A grab jaw's top beam overhangs its arms by some 320 mm at each end. Please brace the left end back to the root of the arm.

Datum: pivot axis at mid-length, jaw open; x outward, y along the pivot, z up.
- Arm: flat outer face at y = 180. Start at x = 62, z = 40.
- Beam: flat inner face, tipped 14° from upright. End at x = 379, y = 476, z = 254.

About a third of the blade's 50 kN lands on the overhang. Take 16 kN outward at the beam's end when the jaw closes, and 11 kN inward when it opens against something. Branches and rubble drag past it. 300 a year.

The line between the two points is 484 mm long, and the brace only pulls or pushes along it. That asks for a plain bar, and a round one has no edges to catch branches.

Its direction turns 16 kN outward into 24 kN of pull, or 78 N/mm² in a 20 mm bar. Opening gives 17 kN of push. With pinned ends the bar buckles at about 70 kN; a 12 mm bar would go at 9 kN. The rest of the margin is for knocks.

It is sawn from S355 round bar. Each end is mitred to the flat that it meets, 52° off square at the arm and 58° at the beam, so the weld runs round a closed joint. The two mitres lie in different planes, which makes the piece handed.

CAD program (build123d, mm):

```python
"""Left stay, on its own axes and not the jaw's: the origin is its start point on the arm's face, and z runs along the bar to the beam."""

from math import cos, radians, sin
from build123d import *

ARM_T, ARM_Y = 20, 160
BEAM = 80
BEAM_AT = (418, 244)
BEAM_TILT = -14
STAY_D, STAY_ROOT, STAY_END_Y = 20, (62, 40), 476


def polar(r, angle, centre=(0, 0)):
    return centre[0] + r * cos(radians(angle)), centre[1] + r * sin(radians(angle))


def beam(out, up):
    """A point from the beam's centre, along its faces."""
    return polar(up, BEAM_TILT + 90, polar(out, BEAM_TILT, BEAM_AT))


BEAM_FACE = Vector(polar(1, BEAM_TILT))
STAY_FROM = Vector(STAY_ROOT[0], ARM_Y + ARM_T, STAY_ROOT[1])
STAY_TO = Vector(beam(-BEAM / 2, 0)[0], STAY_END_Y, beam(-BEAM / 2, 0)[1])
STAY_L = (STAY_TO - STAY_FROM).length


def stay_seat(side):
    """A stay's own axes in its jaw, and the arm's and the beam's faces as it sees them."""
    start, end = (Vector(p.X, side * p.Y, p.Z) for p in (STAY_FROM, STAY_TO))
    way, arm_face, beam_face = (end - start).normalized(), Vector(0, side, 0), Vector(BEAM_FACE.X, 0, BEAM_FACE.Y)
    seat = Plane(start, x_dir=arm_face - way * arm_face.dot(way), z_dir=way)
    return seat, [Vector(n.dot(seat.x_dir), n.dot(seat.y_dir), n.dot(way)) for n in (arm_face, beam_face)]


root, end = stay_seat(1)[1]
with BuildPart() as stay:
    with Locations((0, 0, STAY_L / 2)):
        Cylinder(STAY_D / 2, STAY_L + 4 * STAY_D)
    split(bisect_by=Plane((0, 0, 0), z_dir=root), keep=Keep.TOP)
    split(bisect_by=Plane((0, 0, STAY_L), z_dir=end), keep=Keep.BOTTOM)

result = stay.part
```
